When a robot's platform rises, a ring-shaped view into the machine opens under it. This piece closes the ring and backs the thin cover around it. Datum: lift axis, x left, y to the tail, mm.

- Supports, all at one height: four posts with M6 threads at (±116, −384) and (±238, 322), and two brackets under the sides at x ±323 to ±389.
- The cover's opening has radius 391; the cover's underside is about 8 above the supports there, and 3 at radius 420.
- A lifting plate of radius 198 passes up and down through the middle.
- Three sensors stand at x −145, y 122, 149 and 176. The outer two are inductive and need a circle of 36 free of metal.
- The platform, of radius 388, sinks to 6.5 above the supports, and its screw ends to 3.
- The sinking platform and plate can pinch a hand: the robot works in a fenced field.
- 1,000 a year.

Only a few millimetres lie between supports, cover and platform, so the guard is a flat sheet. It is 5 thick, and on supports at the brief's height it would stand 2 into the way of the platform's screw ends. The designers of the posts and brackets are therefore asked to end them 3 lower: the posts faced off from 80 and 150 to 77 and 147, the brackets folded 3 lower. The sheet's top then stays 1 below the screw ends, and 1 below the cover at radius 420. Aluminium keeps it to 5.5 kg, and a laser cuts the whole outline at once.

Its outer radius is 420, trimmed to 788 x 832. It thus reaches up to 29 under the cover's edge, to support the cover if someone leans on it. The tail sets its thickness, for the posts there stand 476 apart and the sheet is 214 wide: reckoned as a plain beam, a 2 mm sheet would bend by some 67 under 300 N, at 250 N/mm², and 5052-H32 yields at about 190. At 5 thick it bends by about 4, at 40 N/mm². The central hole has radius 202, which leaves 4 around the lifting plate.

A slot 36 wide, with its end centres 54 apart, surrounds all three sensors. Each inductive head gets its full free circle, and the slot runs into the central hole.

The four screw holes are 7 for M6, to allow for posts that stand slightly off. Low button heads, 3.3 high, lie outside the platform and fit under the cover. The sides simply rest on the brackets.

The part in build123d (millimetres):

```python
"""Gear guard. It stands on four posts and the two side brackets, closes the opening round the lifting plate's way, and backs the cover and the platform.

The origin lies on the floor, on the lift axis; the supports end at z = 260.
"""

import math
from build123d import *

UP, DOWN = (0, 0, 1), (0, 0, -1)


def tan(degrees):
    return math.tan(math.radians(degrees))


def grid(x, y, z, about=(0, 0)):
    """The corners of a rectangle of these half sizes; two points if one of them is 0."""
    return [(about[0] + u, about[1] + v, z) for u in sorted({x, -x}) for v in sorted({y, -y})]


def plain(points, d, depth, way=DOWN, **more):
    """Drilled holes, from their mouths; more: countersink (its diameter), ream."""
    return [dict(at=tuple(p), along=tuple(way), d=d, depth=depth, **more) for p in points]


def drill(holes):
    """Cuts a table of holes from the part in hand."""
    tools = []
    for hole in holes:
        r, depth = hole["d"] / 2, hole["depth"] + (0 if hole.get("blind") else 0.3)
        wall = [(r, -0.3)]
        if "tap" in hole:
            major, end = hole["tap"] / 2, hole["tap_depth"]
            wall, r = ([(major, -0.3), (major, end), (r, end)], r) if hole["blind"] else ([(major, -0.3)], major)
        if "countersink" in hole:
            wall = [(hole["countersink"] / 2 + 0.3, -0.3), (r, hole["countersink"] / 2 - r)]
        point = r / tan(70) if hole.get("blind") else 0
        outline = Wire.make_polygon([(x, 0, z) for x, z in [(0, -0.3), *wall, (r, depth), (0, depth + point)]])
        tools.append(Plane(hole["at"], z_dir=hole["along"]).location * Solid.revolve(Face(outline), 360, Axis.Z))
    add(tools, mode=Mode.SUBTRACT)


FLANGE_D = 396  # diameter of the lifting plate
CASTOR_TOP = 103
SHELF_T = 10
BRIDGE_TOP = CASTOR_TOP + SHELF_T
SPINE_X = 116
SPINE_TOP = 106
RAIL_H = 14
BASE_Z = SPINE_TOP + RAIL_H
DECK_POST_H, DECK_POST_AT = (77, 147), grid(238, 0, BRIDGE_TOP, (0, 322))  # front and rear, faced off by 3; where the rear ones stand
TRAY_POSTS = grid(SPINE_X, 79, BASE_Z, (0, -305))
SENSOR_X = -145
SENSOR_Y = (122, 149, 176)
SWITCH_FREE_D = 36
GUARD_R, GUARD_X, GUARD_Y, GUARD_Z, GUARD_T = 420, 394, 416, BRIDGE_TOP + DECK_POST_H[1], 5  # bears someone who leans on the cover
DECK_SCREWS = [(x, y, GUARD_Z) for x, y, _ in TRAY_POSTS[::2] + DECK_POST_AT]

with BuildPart() as guard:
    with BuildSketch(Plane.XY.offset(GUARD_Z)):
        Circle(GUARD_R)
        Rectangle(2 * GUARD_X, 2 * GUARD_Y, mode=Mode.INTERSECT)
        Circle(FLANGE_D / 2 + 4, mode=Mode.SUBTRACT)
        with Locations((SENSOR_X, SENSOR_Y[1])):
            SlotCenterToCenter(SENSOR_Y[2] - SENSOR_Y[0], SWITCH_FREE_D, rotation=90, mode=Mode.SUBTRACT)
    extrude(amount=GUARD_T)
    drill(plain(DECK_SCREWS, 7, GUARD_T, UP))

result = guard.part
```
